- The outer shell of a C13 outlet in a power strip's front; it holds three contacts and a separate boss.
- Datum: opening's centre, sheet's front face; y up, z forwards.
- Opening: 33 × 25, in 1 mm steel with 0.07 of paint a side. Fitted from the front; the next outlet is 28.5 away.
- Plug's recess: 29.5 × 21.5, upper corners bevelled, from z +2 to -16.
- Boss: 23 × 15.8, upper corners bevelled 4.8, from z +2 to -23; joined for good. Its contact chambers, open behind, are 6.2 × 7.6, centred at (±7, -0.7) and (0, 0.7).
- Contacts: stand at z -21. Tails of 5.2 × 0.8 leave rearwards at (±7, 2.5) and (0, -2.5), and are soldered at z -30.5 to 2.5 mm bus rods, one for each pole, which run along y at x 0 and ±7.
- Loads: 100 N push, 60 N pull.
- Mains insulation, 45 °C room.
- 360,000 a year.

Mains, solder heat nearby and snap-in fitting point to PBT-GF30 V0, injection moulded with slides for the latches. Walls are 1.5 mm with 0.5° draft.

A 35 × 27.5 mm flange takes the push. It overlaps the opening by at least 1 mm and leaves 1 mm to the next outlet. For the pull, each side wall has a tongue 5 mm wide and 14.4 mm long, with a barb that hooks 0.55 mm behind the sheet. Snapping in bends it by that much, about 0.7% strain. The barb sits 1.4 mm behind the flange, enough for sheet and paint.

Below the recess a well takes the boss's foot. Its last 1.5 mm is 0.15 mm tighter all round; this melts in ultrasonic welding and locks the boss.

Three pedestals, 2 mm high, carry the contacts and reach into the boss's chambers, which lengthens the surface path between poles. Slots of 6 × 1.2 mm let the tails through.

The part in CadQuery (millimetres):

```python
"""C13 outlet."""

import cadquery as cq

FLANGE, MOAT, BOSS, DEEP, BEVEL, CORNER = (35, 27.5), (29.5, 21.5), (23, 15.8), 18, 4.8, 1.5
PINS, SLOT, LEAF = (14, 4), (2.4, 4.6), 4.5
PROUD, WALL, DRAFT = 2, 1.5, 0.5
BOSS_LENGTH = 25
FLOOR, PEDESTAL = BOSS_LENGTH - PROUD, 2  # the boss's walls reach down between the contacts' pedestals, for creepage
SHEAR_BITE, SHEAR_DEPTH = 0.15, 1.5  # the well's foot is tighter than the boss all round, and melts as the boss is welded in
LATCH = (5, 14.4)
LATCH_GAP = 1.4
BARB = 0.8
STRIP, STRIP_BEND, FORK = 0.8, 1.6, 5.6
FORK_PLAY = 0.3  # a side: the cheeks open with the leaves, clear of their chamber
POLE_PITCH, TAIL_WIDTH = 7, 5.2  # 3 mm stay between a tail and another pole's rod
SPINE = LEAF / 2 + 0.25 + STRIP_BEND + STRIP  # from a pin's middle to the back of its contact


def poles(reach):
    """Points of the neutral, earth and live contact, this far behind their pins' middles."""
    y = reach - PINS[1] / 2
    return [(-POLE_PITCH, y), (0, -y), (POLE_PITCH, y)]


def chambers(z, height, grow=0):
    """Each takes a contact and its pin's whole width."""
    back, front = SPINE + 0.2, max(SLOT) / 2 + POLE_PITCH - PINS[0] / 2 + 0.2
    return (
        cq.Workplane("XY", origin=(0, 0, z))
        .pushPoints(poles((back - front) / 2))
        .rect(FORK + 2 * FORK_PLAY + 2 * grow, back + front + 2 * grow)
        .extrude(height, taper=DRAFT)
    )


def outlet_face(size, grow=0):
    """Outline of a boss or its recess; a C13 is bevelled on the earth's side."""
    width, height = size[0] + 2 * grow, size[1] + 2 * grow
    return (
        cq.Sketch()
        .rect(width, height)
        .vertices(">Y")
        .chamfer(BEVEL + 0.3 * (width - BOSS[0]))
        .reset()
        .vertices()
        .fillet(CORNER + grow)
        .reset()
    )


def drafted(face, top, bottom):
    """An outline drawn at the top and narrowing downwards."""
    return cq.Workplane("XY", origin=(0, 0, top)).placeSketch(face).extrude(bottom - top, taper=DRAFT)


def make_outlet():
    side, step = MOAT[0] / 2 + WALL, PROUD - DEEP
    outlet = (
        cq.Workplane("XY")
        .rect(*FLANGE)
        .extrude(PROUD)
        .edges("|Z")
        .fillet(2)
        .faces(">Z")
        .edges()
        .fillet(0.6)
        .union(drafted(outlet_face(MOAT, WALL), 0, step - WALL))
        .union(drafted(outlet_face(BOSS, WALL), step, -FLOOR - WALL))  # a well for the boss's foot
        .cut(drafted(outlet_face(MOAT), PROUD, step))
        .cut(drafted(outlet_face(BOSS, 0.05), step, SHEAR_DEPTH - FLOOR))
        .cut(drafted(outlet_face(BOSS, -SHEAR_BITE), step, -FLOOR))
        .union(chambers(-FLOOR, PEDESTAL, -0.1))
    )

    # slots for the tails
    slots = (
        cq.Workplane("XY", origin=(0, 0, PEDESTAL - FLOOR))
        .pushPoints(poles(SPINE - STRIP / 2))
        .rect(TAIL_WIDTH + 0.8, STRIP + 0.4)
        .extrude(-PEDESTAL - WALL)
    )
    outlet = outlet.cut(slots)

    # a barbed tongue in each side wall snaps behind the sheet
    wall = cq.Workplane("YZ", origin=(side - 2 * WALL, 0, 0))
    tongue = wall.center(0, -LATCH_GAP - LATCH[1] / 2).rect(*LATCH).extrude(3 * WALL)
    gap = (
        wall.center(0, -(LATCH[1] + LATCH_GAP) / 2)
        .rect(LATCH[0] + 2 * LATCH_GAP, LATCH[1] + LATCH_GAP)
        .extrude(3 * WALL)
        .cut(tongue)
    )
    barb = (
        cq.Workplane("XZ")
        .polyline([(side - 0.5, -LATCH_GAP), (side - 0.5, -8), (side + BARB, -2), (side + BARB, -LATCH_GAP)])
        .close()
        .extrude(LATCH[0] / 2, both=True)
    )
    return outlet.cut(gap).cut(gap.mirror("YZ")).union(barb).union(barb.mirror("YZ"))


result = make_outlet()
```
